- Inner section of a drone's arm, between the body and a folding hinge. Distances are in mm from the drone's centre, along the arm.
- Body: a socket of 35 bore from 64 to 156, with upright M4 bolts right through at 88 and 132.
- A rubber bung seals the inner end. Its 4.5 flange lies against the socket's step at 64 and should be squeezed by 1.
- Hinge: a 35 bore from 243 to a shoulder at 293. Rivets of 3.2 enter from above, below and both sides at 252 and 280.
- A 9 mm bundle of leads runs through the inside, past the bolts.
- Worst load: 130 N upward at 700.
- Outdoors, in spray mist and mud, rinsed daily.
- 4,000 a year; weight matters.

The rotor's 130 N at 700 mm bends this piece most at the socket's mouth: 130 x 544 = 70.7 N m. A drawn 6061-T6 tube, 1 3/8 inch (34.93 mm) across with a 2 mm wall, has a section modulus of 1,611 mm3 and sees 44 MPa. At the outer bolt's holes it is 55 MPa, even if the socket had taken no load yet. The stock size slides into the 35 mm bores with 0.07 mm of play.

The tube starts at 67.5 mm, which leaves the bung's 4.5 mm flange 3.5 mm of room, and ends on the hinge's shoulder at 293 mm. The 30.9 mm bore leaves over 13 mm beside an M4 bolt for the 9 mm bundle.

It is sawn to 225.5 mm and drilled in a jig: 4.2 mm holes for the bolts, 3.3 mm for the rivets, on two crossing axes. Anodising protects it from the spray.

The model, in CadQuery:

```python
"""Stub tube."""

import cadquery as cq

PIN_R = 305
RIVET_HOLE = 3.3
SOCKET_STEP = 64
STUB_BOLTS = (88, 132)
SEAL_FLANGE = 4.5
SEAL_SQUEEZE = 1
STUB_D, STUB_WALL, STUB_START = 1.375 * 25.4, 2, SOCKET_STEP + SEAL_FLANGE - SEAL_SQUEEZE  # 1 3/8 inch drawn tube
HINGE_SEAT = -12
HINGE_RIVETS = (-53, -25)

tube = (
    cq.Workplane("YZ")
    .workplane(offset=STUB_START)
    .circle(STUB_D / 2)
    .circle(STUB_D / 2 - STUB_WALL)
    .extrude(PIN_R + HINGE_SEAT - STUB_START)
)
bolts = cq.Workplane("XY").pushPoints([(r, 0) for r in STUB_BOLTS]).circle(2.1).extrude(20, both=True)
tube = tube.cut(bolts)
for plane in ("XY", "XZ"):
    rivets = (
        cq.Workplane(plane)
        .pushPoints([(PIN_R + x, 0) for x in HINGE_RIVETS])
        .circle(RIVET_HOLE / 2)
        .extrude(20, both=True)
    )
    tube = tube.cut(rivets)

result = tube
```
